The menu of a desktop 3D printer is worked by one control that a finger and thumb turn and press, and 300 are needed a year. It sits on an encoder shaft of 6 mm diameter that stands 8.5 mm out of a flat front panel, with a flat 1.5 mm from the axis over its last 7 mm; the shaft moves in by 0.5 mm when pressed and takes up to 0.02 N m to turn. The edge of a display window is 35 mm from the shaft's axis, the printer is often carried in a bag, and a dealer must be able to take the control off.

At 15 mm diameter, turning takes 0.02 / 0.0075 = 2.7 N at the rim, easy for two fingers, and the window stays well clear. It is turned from 6061 bar and faced bright, so it needs no mould.

The length is 10.5. The rear face is meant to sit 1 mm off the panel, which leaves room for the 0.5 stroke. The shaft then enters by 7.5, so the blind bore is 6.1 x 7.7, with a lead-in. Its drill point leaves about 1 mm of metal at the front, and the visible face stays whole.

An M3 set screw, 3.5 from the rear face, bears on the shaft's flat: it carries the torque and lets the knob come off. Both rims have 0.5 chamfers, so no sharp edge catches in a bag.

CAD program (CadQuery, mm):

```python
"""Knob. Its origin lies in the middle of the rear face, 1 mm off the panel; z points straight out of the panel."""

import math
import cadquery as cq

DRILL_POINT, LEAD_IN = 118, 0.4
KNOB_D = 15
KNOB_L = 10.5
KNOB_EDGE = 0.5
KNOB_HOLE, KNOB_BORE, KNOB_SCREW_Z = 6.1, 7.7, 3.5


def bore(d, depth):
    """A hole that locates something, with its lead-in."""
    r = d / 2
    point = r / math.tan(math.radians(DRILL_POINT / 2))
    return (
        cq.Workplane("XZ")
        .polyline([(0, 0), (r + LEAD_IN, 0), (r, LEAD_IN), (r, depth), (0, depth + point)])
        .close()
        .revolve(360, (0, 0), (0, 1))
    )


# set screw
KNOB_SCREW = (
    cq.Workplane("YZ", origin=(KNOB_D / 2, 0, KNOB_SCREW_Z))
    .circle(3 / 2)
    .extrude(-(KNOB_D / 2 - 1.5))
)

knob = (
    cq.Workplane("XY")
    .circle(KNOB_D / 2)
    .extrude(KNOB_L)
    .faces("<Z or >Z")
    .edges()
    .chamfer(KNOB_EDGE)
    .cut(bore(KNOB_HOLE, KNOB_BORE))
    .cut(KNOB_SCREW)
)

result = knob
```
